A gantry robot's bridge is driven at both ends through tubular line shafts, and this piece closes each end of such a tube and carries a coupling. The tube is 82.55 mm outside with a 3.2 mm wall; the coupling's hub is 72 mm long, with a 40 mm bore and a groove for a 12 x 8 x 63 mm parallel key. In the worst case one shaft carries the whole peak torque, 360 N m in either direction, at up to 270 rpm in a dry hall. The hub must find a shoulder to stop against, and tube and journal must run true to each other. We need 40 a year.

Torque has to pass from a thin tube into a 40 mm bore, so the piece is a solid plug with a journal, turned from S355, which welds readily to the tube.

- A 75.85 mm spigot, 25 mm long, enters the tube's 76.15 mm bore and centres the stub for welding. The tube's end meets the shoulder behind it.
- From an 82 mm rim the body tapers to 52 mm, 40 mm beyond the tube's end. That last step to the journal is the hub's stop.
- The journal is 39.99 mm across and 72 mm long, as long as the hub. At 360 N m its shear stress is 16T/πd³ = 29 MPa before the keyway's notch effect.
- The keyway is 12 mm wide, 63 mm long and 5 mm deep. The key presses on its side with about 18,000 / (51 x 5) = 71 MPa.

It is turned from both ends, then the keyway is milled.

The model, in CadQuery:

```python
"""Shaft stub."""

import cadquery as cq

PX = (1, 0, 0)
UP = (0, 0, 1)
KEY_W, KEY_H, KEY_L, KEY_SHAFT = 12, 8, 63, 5  # DIN 6885 A, with the depth in shaft
BORE = 40
SHAFT_PLAY = 0.01
JOURNAL_D = BORE - SHAFT_PLAY
JOURNAL_L = 72
TUBE_D, TUBE_WALL, STUB_L, STUB_SPIGOT = 82.55, 3.2, 40, 25


def turned(*steps):
    """The half section of a round piece, from (radius, z) corners."""
    return cq.Workplane("XZ").polyline(steps).close()


def stub_key():
    return cq.Plane(origin=(0, 0, STUB_L + JOURNAL_L / 2), xDir=UP, normal=PX)


def stub_profile():
    spigot, rim, r, end = TUBE_D / 2 - TUBE_WALL - 0.15, TUBE_D / 2 - 0.275, JOURNAL_D / 2, STUB_L + JOURNAL_L
    return [(spigot - 1, -STUB_SPIGOT), (spigot, 1 - STUB_SPIGOT), (spigot, 0), (rim, 0), (rim, 12), (r + 6, STUB_L), (r, STUB_L), (r, end - 1), (r - 1, end)]


piece = turned((0, -STUB_SPIGOT), *stub_profile(), (0, STUB_L + JOURNAL_L)).revolve(360, (0, 0, 0), (0, 1, 0))
keyway = cq.Workplane(stub_key()).workplane(offset=BORE / 2 - KEY_SHAFT).slot2D(KEY_L, KEY_W).extrude(KEY_H)

result = piece.cut(keyway)
```
